- Swings a prosthetic thumb through 72°, driven by a steel worm.
- Datum: the wheel's axis, at mid thickness.
- The worm's axis passes 16 mm away, in the wheel's middle plane. It is single-start and right-handed, module 0.6, with a pitch diameter of 8 mm and a pressure angle of 20°.
- The wheel is held by a corrugated tolerance ring, 18 mm outside and 4 mm long, pushed in from one side. The ring slips at 1.5 N m at most, which is the highest torque the wheel sees.
- The pocket round it has a radius of 13.1 mm and a height of 4.1 mm.
- Greased for life, with some dust.
- Yearly need: 200.

The centre distance settles the teeth: (2 × 16 - 8) / 0.6 = 40, on a pitch diameter of 24 mm. They lean by the worm's lead angle, atan(0.6 / 8) = 4.3°. I leave the rim cylindrical, without a throat, so the wheel needs no exact height against the worm and can be cut with a plain hob.

Phosphor bronze runs well on steel with grease. The blank is turned and bored from bar in one chucking and hobbed on its bore, which keeps the teeth true to the ring that carries them.

At the slip torque a tooth takes 1.5 N m / 12 mm = 125 N. Over 4 mm of width that is 125 / (4 × 0.6 × 0.39) = 134 MPa at the root, which hard-drawn bronze bears. Between the 18 mm bore and the tooth roots 2.25 mm of rim remains. A 0.3 mm chamfer on one side of the bore leads the ring in.

The part in FreeCAD (millimetres):

```python
"""Worm wheel. Its teeth lean by the worm's lead angle, and run in lithium grease with molybdenum disulphide."""

import math
import FreeCAD as App
import Part
from FreeCAD import Vector

MODULE = 0.6
WHEEL_TEETH = 40
WORM_D = 8
BACKLASH = 0.04
WHEEL_THICK = 4
WHEEL_BORE = 18
HUB_CHAMFER = 0.3
LEAD_ANGLE = math.degrees(math.atan(MODULE / WORM_D))


def gear_outline(teeth):
    """The outline of involute teeth; the first points along x."""
    pitch_r = MODULE * teeth / 2
    base, root, tip = pitch_r * math.cos(math.radians(20)), pitch_r - 1.25 * MODULE, pitch_r + MODULE

    def involute(r):
        a = math.acos(min(base / r, 1))
        return math.tan(a) - a

    def half(r):
        return (math.pi * MODULE / 2 - BACKLASH) / (2 * pitch_r) + involute(pitch_r) - involute(r)

    def at(r, k, side):
        a = 2 * math.pi * k / teeth + side * half(r)
        return Vector(r * math.cos(a), r * math.sin(a), 0)

    edges = []
    for k in range(teeth):
        edges += [Part.Arc(at(root, k, -1), at(pitch_r, k, -1), at(tip, k, -1)).toShape(),
                  Part.LineSegment(at(tip, k, -1), at(tip, k, 1)).toShape(),
                  Part.Arc(at(tip, k, 1), at(pitch_r, k, 1), at(root, k, 1)).toShape(),
                  Part.LineSegment(at(root, k, 1), at(root, k + 1, -1)).toShape()]
    return Part.Wire(edges)


twist = math.degrees(WHEEL_THICK * math.tan(math.radians(LEAD_ANGLE)) / (MODULE * WHEEL_TEETH))
sections = []
for side in (-1, 1):
    section = gear_outline(WHEEL_TEETH)
    section.Placement = App.Placement(Vector(0, 0, side * WHEEL_THICK / 2), App.Rotation(Vector(0, 0, 1), side * twist))
    sections.append(section)
wheel = Part.makeLoft(sections, True, True)

bore = Part.makeCylinder(WHEEL_BORE / 2, WHEEL_THICK + 2, Vector(0, 0, -WHEEL_THICK / 2 - 1))
sink_r = WHEEL_BORE / 2 + HUB_CHAMFER
countersink = Part.makeCone(0, sink_r, sink_r, Vector(0, 0, WHEEL_THICK / 2 - sink_r))
wheel = wheel.cut(bore).cut(countersink)

result = wheel
Part.show(result)
```
